A floor robot of 3.1 kg has to grip smooth floors and short carpet, and pull itself over door sills up to 18 mm high. Its tyre sits on a rigid ABS rim 16 mm wide, 60 mm across in the middle and 59.7 at the edges, with 24 lugs round the middle, each 1.2 mm high, 4 wide and 3 long across the rim. The rolling radius is 34 mm, since the robot measures its way by it. The wheel housing curves round the axle at a radius of 34.9 mm, and there is 1 mm of free width on the outboard side. Each wheel carries up to 15.5 N, turns at 84 rpm both ways and sees 0.6 N m at its peak. 120,000 a year.

With only 0.9 mm to the housing, a stretched-on ring that grows or creeps would rub. The tyre is therefore moulded over the rim and its lugs in TPE, at its running size of 68 mm, and comes out of the mould as one piece with the hub.

The base is 2.6 mm thick, which leaves 1.4 over the lugs. The blocks stand another 1.4 mm high to catch a sill's edge. Twenty-four chevrons cover the middle 7.6 mm. The edge blocks are set half a pitch round from them, so some block always touches the floor and the wheel runs without a gap.

A mould that only parts in the middle of the tread and opens along the axle would not let go. Its steel fills the 1.4 mm deep groove behind the edge blocks, and over the rigid rim it would have to squeeze them by 1.4 of their 4 mm, or 35%. The tread is therefore formed by eight slides that draw outward, each over three chevrons. The outer two of the three stand 15° off the draw and catch by 1.4 × tan 15° = 0.4 mm, which the soft blocks give. Both outer edges are bevelled by 0.6 mm over a width of 1.5.

CAD program (build123d, mm):

```python
"""Tyre."""

import math
from functools import cache
from build123d import *

DRAFT = 0.6
TYRE_D = 68
TYRE_W = 16
TREAD = 1.4
BLOCKS = 24
HUB_D, LUG, HUB_BOSS, HUB_SINK, HUB_FLOOR = 60, (1.2, 4, 3), 11.4, 2.4, 4  # the lugs key the tyre
HUB_HEX = 5


def disc(d, x=0, y=0):
    with BuildSketch() as sketch:
        with Locations((x, y)):
            Circle(d / 2)
    return sketch.sketch


def discs(d, places):
    return [disc(d, *place) for place in places]


def poly(points, r=0):
    area = sum(a[0] * b[1] - a[1] * b[0] for a, b in zip(points, [*points[1:], points[0]]))
    with BuildSketch() as sketch:
        Polygon(*(points if area > 0 else points[::-1]), align=None)
        if r:
            fillet(sketch.vertices(), r)
    return sketch.sketch


def rect(x0, x1, y0, y1, r=0):
    return poly([(x0, y0), (x1, y0), (x1, y1), (x0, y1)], r)


def tile(w, h, x=0, y=0, r=0):
    return rect(x - w / 2, x + w / 2, y - h / 2, y + h / 2, r)


def hexagon(across):
    return poly([polar(across / math.sqrt(3), 60 * k) for k in range(6)])


def polar(r, angle, about=(0, 0)):
    return about[0] + r * math.cos(math.radians(angle)), about[1] + r * math.sin(math.radians(angle))


def taper(shapes, z0, z1, draft=DRAFT):
    """Solids of the outlines, true at z0 and narrowing toward z1; up to 3 mm high they stay straight."""
    solids, way = [], math.copysign(1, z1 - z0)
    for shape in shapes if isinstance(shapes, list) else [shapes]:
        for face in shape.faces():
            solid = Solid.extrude(face.moved(Location((0, 0, z0))), (0, 0, z1 - z0))
            if draft and abs(z1 - z0) > 3:
                walls = [f for f in solid.faces() if abs(f.normal_at().Z) < 0.01]
                solid = solid.draft(walls, Plane((0, 0, z0), z_dir=(0, 0, way)), draft)
            solids.append(solid)
    return solids


def block(shape, z0, z1, draft=DRAFT):
    return taper(shape, z0, z1, draft)[0]


def across(profile, x0, x1):
    """A side profile, drawn as (y, z), run from x0 to x1."""
    return Plane.YZ * block(profile, x0, x1, 0)


def turned(profile, x=0, y=0):
    """A profile, drawn as (r, z), revolved about the upright through x, y."""
    return Pos(x, y) * Solid.revolve((Plane.XZ * profile).face(), 360, Axis.Z)


def pad(shapes, z0, z1, draft=DRAFT):
    add(taper(shapes, z0, z1, draft))


def pocket(shapes, z0, z1, draft=DRAFT):
    add(taper(shapes, z0, z1, draft), mode=Mode.SUBTRACT)


def holes(d, places, z0, z1):
    pocket(discs(d, places), z0, z1, 0)


def cut(solids):
    add(solids, mode=Mode.SUBTRACT)


def keep(solid):
    add(solid, mode=Mode.INTERSECT)


@cache
def make_wheel_hub():
    middle, (high, wide, long) = TYRE_W / 2, LUG
    with BuildPart() as hub:
        pad(disc(HUB_D), middle, 0, 1.2)
        pad(disc(HUB_D), middle, TYRE_W, 1.2)
        pad([Rot(0, 0, 360 * k / BLOCKS) * tile(2 * high, wide, HUB_D / 2) for k in range(BLOCKS)], middle - long / 2, middle + long / 2)
        pocket(disc(HUB_D - 3.8), TYRE_W, 1.8)
        pad(disc(10.4), 1, HUB_BOSS)
        pad([Rot(0, 0, 60 * k) * rect(4, HUB_D / 2 - 1.5, -0.6, 0.6) for k in range(6)], 1, 9)
        pocket(hexagon(HUB_HEX + 0.02), HUB_FLOOR, HUB_BOSS, -0.5)
        cut(turned(poly([(0, HUB_BOSS), (HUB_HEX / 2 + 0.9, HUB_BOSS), (HUB_HEX / 2 - 0.1, HUB_BOSS - 1), (0, HUB_BOSS - 1)])))  # lead-in
        holes(6.4, [(0, 0)], 0, HUB_SINK)
        holes(3.2, [(0, 0)], 0, HUB_FLOOR)
    return hub.part


r, edge = TYRE_D / 2, TYRE_W / 2
chevron = poly([(2, 0), (4.4, 3.8), (-1.6, 3.8), (-4, 0), (-1.6, -3.8), (4.4, -3.8)])
sides = [poly([(2.2, k * 4.8), (3.2, k * edge), (-3, k * edge), (-4, k * 4.8)]) for k in (1, -1)]
with BuildPart() as tyre:
    pad(disc(TYRE_D - 2 * TREAD), -edge, edge, 0)
    with PolarLocations(0, BLOCKS):
        add([across(chevron, r - 2.2, r + 1), *[Rot(0, 0, 180 / BLOCKS) * across(side, r - 2.2, r + 1) for side in sides]])
    keep(turned(poly([(0, -edge), (r - 0.6, -edge), (r, 1.5 - edge), (r, edge - 1.5), (r - 0.6, edge), (0, edge)])))
    pocket(disc(HUB_D - 1), -edge, edge, 0)
    cut(Pos(0, 0, -edge) * make_wheel_hub())  # moulded over the hub and its lugs, at its running size

result = tyre.part
```
